- A thumb presses this button on top of a stapler's rear cover to open the magazine.
- Datum: the cover's surface at the pocket's centre; depths run down the pocket's axis.
- Pocket: oval, 33 x 20 mm at the mouth, 32.5 x 19.5 mm at the floor, which is 11.6 mm deep. The cover's surface around it curves with a radius of 188 mm lengthwise and 48 mm across.
- The button carries a 4 mm steel plunger, which comes up through the middle of the floor and must move 3.6 mm, then stop. The plunger's head, below, limits the rise.
- Return spring: 8.3 mm inside, 9.5 mm outside, 16 mm long when free, 0.47 N/mm, standing on the floor around the plunger. It should press with about 3 N at rest.
- Thumb force about 10 N, many times a day. 40,000 a year.

Stroke sets the height. The skirt ends 8 mm down, so it lands on the pocket's floor after exactly 3.6 mm, with no separate stop.

The button is ABS from a plain two-plate mould. At its rim it measures 32 x 19 mm, and it narrows upward by 1 degree, which is the mould's draft. The play is least at the rim, about 0.3 mm a side, so the rim does the guiding.

The top follows the cover's curve and stands 0.6 mm proud, enough for a thumb to find. Inside, the walls are 1.8 mm thick. A 7.6 mm post centres the spring and has a 3.94 mm hole, 6 mm deep, into which the plunger is pressed. The spring bears under the top at 9.6 mm long: (16 - 9.6) x 0.47 = 3 N.

The part in FreeCAD (millimetres):

```python
"""Button."""

import math

import FreeCAD as App
import Part
from FreeCAD import Vector

DRAFT = 1
HOOD_R = 188
BUTTON_L = 32
BUTTON_W = 19
BUTTON_H = 8
PROUD = 0.6
CROWN_R = 48 + PROUD


def post(z, d, h, draft=0.5):
    """A moulded boss that narrows downward from z."""
    tip = d / 2 - h * math.tan(math.radians(draft))
    return Part.makeCone(d / 2, tip, h, Vector(0, 0, z), Vector(0, 0, -1))


def crown():
    """The hood's crowned back, turned about its cross axis."""
    z = PROUD - CROWN_R
    right, left = Vector(0, CROWN_R, z), Vector(0, -CROWN_R, z)
    arc = Part.Arc(right, Vector(0, 0, PROUD), left).toShape()
    chord = Part.LineSegment(left, right).toShape()
    profile = Part.Face(Part.Wire([arc, chord]))
    hub, axis = Vector(0, 0, -HOOD_R), Vector(0, 1, 0)
    return profile.revolve(hub, axis, 20).rotated(hub, axis, -10)


def oval(grow, z0, z1, draft):
    """The button's oval, grown at z0 and leaning in toward z1."""
    less = abs(z1 - z0) * math.tan(math.radians(draft))
    a, b = BUTTON_L / 2 + grow, BUTTON_W / 2 + grow
    start = Part.Ellipse(Vector(0, 0, z0), a, b).toShape()
    end = Part.Ellipse(Vector(0, 0, z1), a - less, b - less).toShape()
    return Part.makeLoft([Part.Wire(start), Part.Wire(end)], True)


bore = Part.makeCylinder(1.97, BUTTON_H - 2, Vector(0, 0, -BUTTON_H))

result = (
    oval(0, -BUTTON_H, 2, DRAFT)
    .common(crown())
    .cut(oval(-1.8, -BUTTON_H, -2, DRAFT))
    .fuse(post(-2, 7.6, BUTTON_H - 2))
    .cut(bore)
    .removeSplitter()
)
Part.show(result)
```
